- Closes the back of a robot's ball-shaped camera head, and leads its cable out.
- Datum: the ball's centre, z forward, y up, in mm.
- Front half: 56 outside, meeting at z = 0. Its lip, 53.8 in outside diameter, reaches back to z = -1.5, and is left out at the bottom.
- A camera board lies with its back at z = 0 and is 1.6 thick. In front of it are bosses for two 2.2 x 9.5 tapping screws at (14, 14) and (-14, -14); heads 4.2 across, driven from behind.
- Cable on the axis, leaving rearward: its strain relief snaps into an 8 hole in a flat 1.5 wall, with a flange 10.5 across outside.
- Neck from below: a groove 13 in diameter, flats 12 apart, from y = -27 to -23.55; this part holds its rear half.
- 30 N in any direction on the head. 500 a year.

Everything here can be drawn along z, so I mould the half ball in ABS with a 2 mm wall and no slides.

The screws go down two wells, 4.8 mm wide at the bottom, in columns with 1.4 mm walls. Each well has a 2 mm floor that ends at z = 0, so the same two screws clamp the board and join the halves. They enter the front bosses by 9.5 - 2 - 1.6 = 5.9 mm.

At the back the ball is cut flat at z = -27.5. Inside, a flat at -26 leaves the 1.5 mm wall that the strain relief needs, around an 8 mm hole.

The rebate is 54 mm in diameter and 1.7 mm deep, so the lip has 0.1 mm around it and 0.2 mm at its end, and the outer faces meet first. The half throat below pinches the neck's groove by 0.04 mm a side.

The part in CadQuery (millimetres):

```python
"""Rear shell."""

import math
import cadquery as cq

DRAFT = 1
GROMMET_T = 1.5
HEAD_R = 28
HEAD_WALL = 2
LIP_H, LIP_T, LIP_PLAY = 1.5, 0.9, 0.1
THROAT_OUT, THROAT_IN, POLE = 27, 23.8, 27.5
THROAT_GRIP, THROAT_PLAY = 0.04, 0.1  # a side: the screwed shells pinch the groove's floor, and clear its flats and flanks
BOSS_AT = 14
SHELL_HOLE = 2.4
SHELL_WELL = 4.8
SHELL_SCREWS = [(BOSS_AT, BOSS_AT), (-BOSS_AT, -BOSS_AT)]
RELIEF_HOLE = 8
RELIEF_D = 10.5
NECK_D = 15
NECK_FLATS = 12
GROOVE_D = 13


def tan(angle):
    return math.tan(math.radians(angle))


def throat():
    """The double-D opening that grips the neck's groove, half in each shell."""
    flats = cq.Workplane("XZ").rect(NECK_FLATS + 2 * THROAT_PLAY, 2 * NECK_D).extrude(2 * HEAD_R)
    return (
        cq.Workplane("XZ")
        .workplane(offset=THROAT_IN - 3)
        .circle(GROOVE_D / 2 - THROAT_GRIP)
        .extrude(HEAD_R)
        .intersect(flats)
    )


def ball_half(radius, under, depth):
    """The rear half of a ball, down to a depth, flattened, with draft, where the neck enters."""
    keep = (
        cq.Workplane("YZ")
        .polyline([(-under, 0), (2 * HEAD_R, 0), (2 * HEAD_R, -depth), (-under + depth * tan(DRAFT), -depth)])
        .close()
        .extrude(2 * HEAD_R, both=True)
    )
    return cq.Workplane("XY").sphere(radius).intersect(keep)


def shell_wells(wall=0, top=-HEAD_WALL):
    """The wells that the two shell screws are driven through; with a wall, their outside."""
    radius = SHELL_WELL / 2 + wall
    well = cq.Solid.makeCone(radius + HEAD_R * tan(DRAFT / 2), radius, HEAD_R, pnt=cq.Vector(0, 0, -HEAD_R))
    return cq.Workplane("XY", origin=(0, 0, top)).pushPoints(SHELL_SCREWS).eachpoint(well, True)


inner = HEAD_R - HEAD_WALL
hollow = (
    ball_half(inner, THROAT_IN, HEAD_R)
    .union(cq.Workplane("XY").circle(RELIEF_D / 2 + 0.5).extrude(-(POLE - GROMMET_T)))  # seat for the cable's strain relief
    .cut(shell_wells(1.4, 0))
)

# rebate for the front shell's lip
rebate = (
    cq.Workplane("XY")
    .circle(inner + LIP_T + LIP_PLAY)
    .circle(inner - 0.5)
    .extrude(-LIP_H - 2 * LIP_PLAY)
    .cut(cq.Workplane("XY", origin=(0, -HEAD_R / 2, 0)).rect(NECK_D + 3, HEAD_R).extrude(-HEAD_R))
)

result = (
    ball_half(HEAD_R, THROAT_OUT, POLE)
    .cut(hollow)
    .cut(shell_wells())
    .cut(throat())
    .cut(rebate)
    .pushPoints([(0, 0)])
    .hole(RELIEF_HOLE)
    .pushPoints(SHELL_SCREWS)
    .hole(SHELL_HOLE)
)
```
